Three pins locate a wafer pod on its load port. Take the load plane as z 0.

SEMI E57 asks for a pin 12 mm across and 13 high. The pod's V grooves have 45° flanks, and a groove's apex must come to rest 14.5 above the plane. Below is a moving plate, 15 thick with its top at z −37, tapped M10x1 through at each pin. Between them a plastic cover, top at z −1, has a 13 mm hole for the pin.

Each pin's height must be adjustable by 1 mm either way with the cover off, and must then stay put. A full pod weighs 9 kg. While docking, up to 220 N may push sideways; assume that one pin takes it all. Cleanroom air, wiped with dilute alcohol. Three ports per machine: 360 a year.

A round part with a thread is a lathe job. I turn it from 303 stainless, which cuts cleanly and needs only passivating against the alcohol.

The crown touches a 45° flank at about 3.5 mm radius and 11 height, which puts the apex at 14.5. A 15 mm radius there avoids a sharp contact line.

Below the 12 mm body an M10x1 shank runs down to z −50. It fills 13 of the plate's 15 mm and stays inside it when lowered by 1. One turn moves the pin 1 mm. A bar through a 3 mm cross hole at z −16 turns it, and a thin nut on the plate locks it. The body starts at z −26, clear of that nut.

The worst section is the thread at the nut's top, z −32. With the pin raised by 1 mm, 220 N × 44 mm is 9.7 N m there, or 146 MPa on the 8.8 mm core, which the steel stands.

CAD program (CadQuery, mm):

```python
"""Kinematic pin. SEMI E57 coupling pin; z = 0 is the load plane. Its crowned flank holds the apex of the pod's groove at 14.5.
It is screwed to height, 1 either way, by a bar through its cross hole, and locked by a nut."""

import cadquery as cq

KINEMATIC_PIN = 12
KINEMATIC_HIGH = 13
KINEMATIC_SHANK, KINEMATIC_THREAD_Z, KINEMATIC_HOLE, KINEMATIC_HOLE_AT = 10, (-50, -29), 3, -16


def outline(corners):
    """A closed sketch through corners (u, v) or (u, v, radius)."""
    points = [c[:2] for c in corners]
    sketch = cq.Sketch().polygon(points + points[:1])
    for u, v, radius in (c for c in corners if len(c) == 3):
        sketch = sketch.vertices(cq.selectors.NearestToPointSelector((u, v, 0))).fillet(radius).reset()
    return sketch


r, shank, foot, shoulder = KINEMATIC_PIN / 2, KINEMATIC_SHANK / 2, KINEMATIC_THREAD_Z[0], KINEMATIC_THREAD_Z[1] + 3
section = outline([(0, foot), (shank - 0.6, foot), (shank, foot + 0.6), (shank, shoulder), (r, shoulder), (r, 8, 2), (4, 10.5, 15), (1.4, KINEMATIC_HIGH, 2), (0, KINEMATIC_HIGH)])
cross_hole = cq.Workplane("YZ").center(0, KINEMATIC_HOLE_AT).circle(KINEMATIC_HOLE / 2).extrude(KINEMATIC_PIN, both=True)

result = cq.Workplane("XZ").placeSketch(section).revolve(360, (0, 0, 0), (0, 1, 0)).cut(cross_hole)
```
